Design the wedge that locks the end of a hoist belt in its socket. The belt goes down into the socket, round the wedge and out again, and its pull draws the wedge upward. Millimetres: x from the middle of the loaded ply, z from the socket's floor.

- Socket: one wall upright at x −0.3. The other leans inward by 12°, from x 9.3 at the floor to x 4.9 at the mouth, z 20.5. It is 12.6 wide across the belt.
- Belt: 12 wide, 0.6 thick, with steel cords that should bend as gently as the socket allows.
- Both plies must be squeezed over the wedge's flanks.
- The wedge must stay inside the socket when the belt beds in.
- It goes in from the side, together with the belt.
- A snagged load pulls with up to 458 N.
- Three to a hoist, 900 a year.

The flanks run parallel to the socket's walls, each 0.6 mm off, so that both plies are pressed over their length. What is left to choose is the round end.

The cords want a large radius, but the socket widens downward, so a thicker wedge sits lower. With 3.5 mm the belt's loop ends 1.9 mm above the floor. Another 0.2 mm of radius would lower it by 2.1 mm; it would rest on the floor and no longer clamp.

The top ends 2 mm under the mouth. Drawn up by that much, the wedge takes up 2 × tan 12° = 0.43 mm of belt thickness and is still inside. Its top edges are rounded by 1 mm to spare the belt.

It is 12 mm wide, like the belt, with 0.3 mm free on each side. I mill it from aluminium 6061-T6, as the profile is the same right through.

The model, in CadQuery:

```python
"""Belt wedge. Here z = 0 lies 12.5 under the socket's floor, so that the socket's mouth is at ANCHOR_H."""

import math
import cadquery as cq


def polar(radius, angle):
    return (radius * math.cos(math.radians(angle)), radius * math.sin(math.radians(angle)))


BELT_W = 12
BELT_T = 0.6
ANCHOR_H = 33
WEDGE_R = 3.5
WEDGE_Z = 18.5
WEDGE_ANGLE = 12


def wedge_flank(z):
    """The point at the height z on the wedge's slanted flank."""
    across, rise = polar(1, WEDGE_ANGLE)
    return (BELT_T / 2 + WEDGE_R + (WEDGE_R - (z - WEDGE_Z) * rise) / across, z)


def wedge(top):
    """The wedge. Its upright flank lies on the belt, which hangs along z."""
    centre, (u, w) = BELT_T / 2 + WEDGE_R, polar(WEDGE_R, WEDGE_ANGLE)
    return (
        cq.Workplane("XZ")
        .moveTo(BELT_T / 2, WEDGE_Z)
        .threePointArc((centre, WEDGE_Z - WEDGE_R), (centre + u, WEDGE_Z + w))
        .lineTo(*wedge_flank(top))
        .lineTo(BELT_T / 2, top)
        .close()
        .extrude(BELT_W / 2, both=True)
    )


result = wedge(ANCHOR_H - 2).edges("|Y").edges(">Z").fillet(1)
```
